Job: turn the forearm tube of a welding robot about its own axis, and set the preload of its two bearings.

Zero is the front face of the rear bearing, 80 x 100 x 10; a shim lies behind its inner ring, nominally 0.5 mm and picked from 0.1 to 1 mm to set the preload. The tube is 80 mm across and ends at 18 mm, with six M6 threads on a 66 mm circle. The driving pinion has 12 teeth of module 1.25, shift +0.4, lies from 19 to 35 mm, and its axis is 75 mm away. The gear room has a radius of 70.5 and ends at 40. Two drive shafts, one inside the other and 20 mm across, run through the middle.

The drive gives 40 N m at most. An 8 mm stop pin must stand on the rear face, 53 mm from the axis. The gears are greased. 1,000 robots a year.

With 12 teeth on the pinion and 75 mm between axes, module 1.25 leaves 108 teeth here. I shift them by -0.4 to match the pinion, which gives 136.5 mm over the tips and 2.25 mm of room around them. The teeth are 14 mm wide, inside the pinion's 16, so small errors in position cost no contact.

The tooth force is only 40 / 0.0675 = 590 N. Stiffness and low play matter more, so the wheel is 42CrMo4, forged, turned and hobbed, with hardened and ground flanks.

A hub of 87 mm reaches forward over the tube's end to the shim. Six sunk M6 screws draw the wheel hard onto the tube's end, and the thickness of the shim sets how much this loads both bearings. The hub's 80 mm bore centres the wheel on the tube. At 10 kN a screw, friction holds about 240 N m. The 50 mm hole clears the shafts, and the stop pin's hole is reamed right through the disc.

The model, in CadQuery:

```python
"""Roll wheel."""

import math
import cadquery as cq

LEAD = 0.5
SET_SHIM = 0.5
BACKLASH = 0.01
SCREW_CLEAR = 6.6
EDGE = 0.3

MODULE, TEETH, SHIFT = 1.25, 108, -0.4
GEAR_START, GEAR_END = 20, 34
ROLL_STOP_R = 53
TUBE_BEARING = (80, 100, 10)
TUBE_END = 18
ROLL_WHEEL_START = TUBE_BEARING[2] + SET_SHIM
ROLL_WHEEL_SEAT = 27
COLLAR_R, RIM_R = 87 / 2, 136.5 / 2
SEAT_R, BORE_R = 80 / 2, 50 / 2


def polar(r, angle):
    return r * math.cos(math.radians(angle)), r * math.sin(math.radians(angle))


def tooth(module, teeth, shift=0.0):
    """One flank from root to tip, as (radius, degrees from the tooth's middle): 20 degree involute, with half of the backlash."""
    angle, pitch = math.radians(20), module * teeth / 2
    base, root, tip = pitch * math.cos(angle), pitch + (shift - 1.25) * module, pitch + (shift + 1) * module
    half = (math.pi / 2 + 2 * shift * math.tan(angle) - BACKLASH / 2 / module) / teeth + math.tan(angle) - angle
    radii = [root + share * (tip - root) for share in (0, 0.5, 1)]
    return [(r, math.degrees(half - math.tan(math.acos(base / r)) + math.acos(base / r))) for r in radii]


def tooth_gaps():
    """All that the hob takes from the blank; a tooth points along x."""
    flank, step = tooth(MODULE, TEETH, SHIFT), 360 / TEETH
    flank[-1] = flank[-1][0] + 0.02, flank[-1][1]
    gaps = (
        cq.Workplane("XY", origin=(0, 0, GEAR_START))
        .circle(flank[-1][0] + 2)
        .moveTo(*polar(flank[0][0], -flank[0][1]))
    )
    for k in range(TEETH):
        up, down = ([polar(r, k * step + way * a) for r, a in flank] for way in (-1, 1))
        if k:
            gaps = gaps.lineTo(*up[0])
        gaps = gaps.threePointArc(up[1], up[2]).lineTo(*down[2]).threePointArc(down[1], down[0])
    return gaps.close().extrude(GEAR_END - GEAR_START)


# (radius, height) along the outside and back down the bore, with every outer corner chamfered
profile = [
    (COLLAR_R - EDGE, ROLL_WHEEL_START),
    (COLLAR_R, ROLL_WHEEL_START + EDGE),
    (COLLAR_R, GEAR_START),
    (RIM_R - EDGE, GEAR_START),
    (RIM_R, GEAR_START + EDGE),
    (RIM_R, GEAR_END - EDGE),
    (RIM_R - EDGE, GEAR_END),
    (BORE_R + EDGE, GEAR_END),
    (BORE_R, GEAR_END - EDGE),
    (BORE_R, TUBE_END + EDGE),
    (BORE_R + EDGE, TUBE_END),
    (SEAT_R, TUBE_END),
    (SEAT_R, ROLL_WHEEL_START + EDGE),
    (SEAT_R + EDGE, ROLL_WHEEL_START),
]

wheel = cq.Workplane("XZ").polyline(profile).close().revolve(360, (0, 0, 0), (0, 1, 0))

# screw holes
wheel = (
    wheel.faces(">Z")
    .workplane(origin=(0, 0, 0))
    .polarArray(33, 0, 360, 6)
    .cboreHole(SCREW_CLEAR, 11, GEAR_END - ROLL_WHEEL_SEAT)
)

# stop pin hole
wheel = (
    wheel.faces(">Z")
    .workplane(origin=(0, 0, 0))
    .pushPoints([(0, ROLL_STOP_R)])
    .cskHole(8, 8 + 2 * LEAD, 90)
)

result = wheel.cut(tooth_gaps())
```
